Holds a small laser mirror so that it can be tilted and locked.

- Datum: the mirror's reflecting face; distances run back from it, along its axis.
- Mirror: glass, 40 mm across and 6 mm thick, cemented in. Nothing may stand in front of its face: the light comes and goes at 45°, in a bore of 30 mm.
- Behind it is a fixed wall, 10 mm thick, its near face at 14 mm. Three M4 screws in the wall, on a 28 mm circle, push forward; one M4 screw on the axis pulls back.
- In one of its two places it stands in a 46 mm bore.
- It turns with a cutting head that ramps at 2,000°/s². The mirror must not shift, and sheds a little heat from a 2 kW beam.
- Dry purge air.
- 40 a year.

The screws must never press on glass, so the mirror needs a stiff backing that takes them instead.

- **Disc:** 44 mm across, from 4 to 12 mm behind the mirror's face. It has 1 mm all round in the 46 mm bore and 2 mm to the wall behind, which is the room for tilting.
- **Recess:** 40.1 mm across and 2 mm deep. It centres the mirror and leaves a thin film for the cement, while 4 mm of the glass stands free in front, so no metal rim comes near the light.
- **Floor:** 6 mm thick, with a blind M4 thread in its middle for the pull screw. The plain back takes the three push screws. With its head straight on the 10 mm wall, an M4 x 16 screw ends only 2 mm short of the glass, and through an open thread it would meet it once the cell is drawn right back to the wall. So the hole is flat-bottomed and 5 mm deep, which leaves 1 mm of metal before the glass.
- **Washer for the pull screw:** a bottoming tap cuts full thread to a depth of about 4 mm. Without a washer the M4 x 16 already stands that deep, and could jam before it pulls the cell tight. A 0.8 mm washer under its head leaves 3.2 mm of it in the thread and about 0.8 mm to draw. The washer is asked of the designer of the wall and its screws, in both places; the product doesn't have it yet. A screw that jams before its head is down is too long or lacks its washer, and must come out, or the cell stands more than about 0.8 mm too far back, and the push screws must first bring it forward: forced, the screw could bulge the 1 mm of metal onto the glass.
- **Material and process:** 6061, which is light and leads heat away from the glass. Every feature lies on one axis, so it is turned, tapped and anodised.

CAD program (CadQuery, mm):

```python
"""Mirror cell."""

import cadquery as cq

MIRROR = (40, 6)
CELL = (44, 4, 12)
PULL_THREAD = (4, 5)  # M4, and the depth of its blind hole

d, front, back = CELL
cell = (
    cq.Workplane("XY", origin=(0, 0, front))
    .circle(d / 2)
    .extrude(back - front)
    .edges("%CIRCLE")
    .chamfer(0.4)
    .faces("<Z")
    .workplane(origin=(0, 0, front))
    .hole(MIRROR[0] + 0.1, MIRROR[1] - front)
    .faces(">Z")
    .workplane(origin=(0, 0, back))
    .hole(*PULL_THREAD)  # flat-bottomed: 1 mm of metal keeps the pull screw off the glass
)

result = cell
```
